A door closer's cylinder is open at both ends, and the same plug has to close either one. Depths count inwards from the plug's seat on the body.

- Body: a 37.6 mm spot face, a 35 mm seal bore 3.6 deep, then an M34 x 1.5 thread to 13.5. The seal bore's first 1 mm is a cone that leads the O-ring in, 36.2 mm across at the seat.
- Seal: O-ring 31.5 x 2.
- At the spring end, a loose steel disc, 29 mm across and 1 thick, must rest with its outer face 4.5 deep and stay centred. It carries up to 1,490 N. The piston's rim, 32 mm across, comes to 10.7 deep.
- At the other end, the piston's 20 mm nose must be able to travel to 4.5 deep and stop there. Oil reaches 70 bar.
- The plug is tightened from outside, where little may stand out from the body.
- 400,000 a year, two per closer.

Pressure sets the load: 7 N/mm² over the 35 mm seal bore is 6.7 kN. An M34 thread with nearly 6 mm at full depth carries that easily in aluminium, so the plug is turned from 6061-T6 bar.

A cup 29.5 mm across and 6 deep does two jobs. At one end it centres the spring disc with 0.5 mm of play; at the other it takes in the piston's nose. The plug ends at 10.5 mm, just short of the piston's rim.

The O-ring sits on a 31.8 mm neck. In the 35 mm bore that leaves 1.6 mm for a 2 mm cord, a squeeze of 20%. A 34.8 mm collar outside it closes the gap.

The flange is only 1.5 mm thick, so there is no hexagon. Three 5 mm holes, 3 deep on a 19 mm circle, take a pin wrench instead.

The model, in CadQuery:

```python
"""End plug."""

from math import radians, tan
import cadquery as cq

LEAD_IN = 1
PLUG_D = 37
PLUG_T = 1.5
WRENCH_D = 5
WRENCH_PCD = 19
WRENCH_SINK = 6.5
WRENCH_DEPTH = 3
PLUG_M = 34
PLUG_L = 10.5
PLUG_COLLAR = 34.8
PLUG_NECK = 31.8
PLUG_GLAND_L = 3.6
PLUG_CUP_D = 29.5
PLUG_CUP = 6
POINT = tan(radians(31))  # a drill point's height for each mm of radius


def turned(*outline):
    """A solid of revolution about z, from the (diameter, z) corners of its outline."""
    return (
        cq.Workplane("XZ")
        .polyline([(d / 2, z) for d, z in outline])
        .close()
        .revolve(360, (0, 0, 0), (0, 1, 0))
    )


def drilled(d, depth, sink):
    """A blind hole down from z = 0, with the drill's point and a 90 degree countersink."""
    return turned((0, 0), (sink, 0), (d, -(sink - d) / 2), (d, -depth), (0, -depth - d / 2 * POINT))


plug = turned((0, PLUG_T), (PLUG_D - 1.6, PLUG_T), (PLUG_D, PLUG_T - 0.8), (PLUG_D, 0), (PLUG_COLLAR, 0), (PLUG_COLLAR, -LEAD_IN), (PLUG_NECK, -LEAD_IN), (PLUG_NECK, -PLUG_GLAND_L),
              (PLUG_M, -PLUG_GLAND_L), (PLUG_M, 1 - PLUG_L), (PLUG_M - 2, -PLUG_L), (PLUG_CUP_D, -PLUG_L), (PLUG_CUP_D, PLUG_CUP - PLUG_L), (0, PLUG_CUP - PLUG_L))

wrench_hole = drilled(WRENCH_D, WRENCH_DEPTH, WRENCH_SINK).val()
wrench_holes = (
    cq.Workplane("XY", origin=(0, 0, PLUG_T))
    .polarArray(WRENCH_PCD / 2, 0, 360, 3)
    .eachpoint(lambda loc: wrench_hole.moved(loc), useLocalCoordinates=True)
)

result = plug.cut(wrench_holes)
```
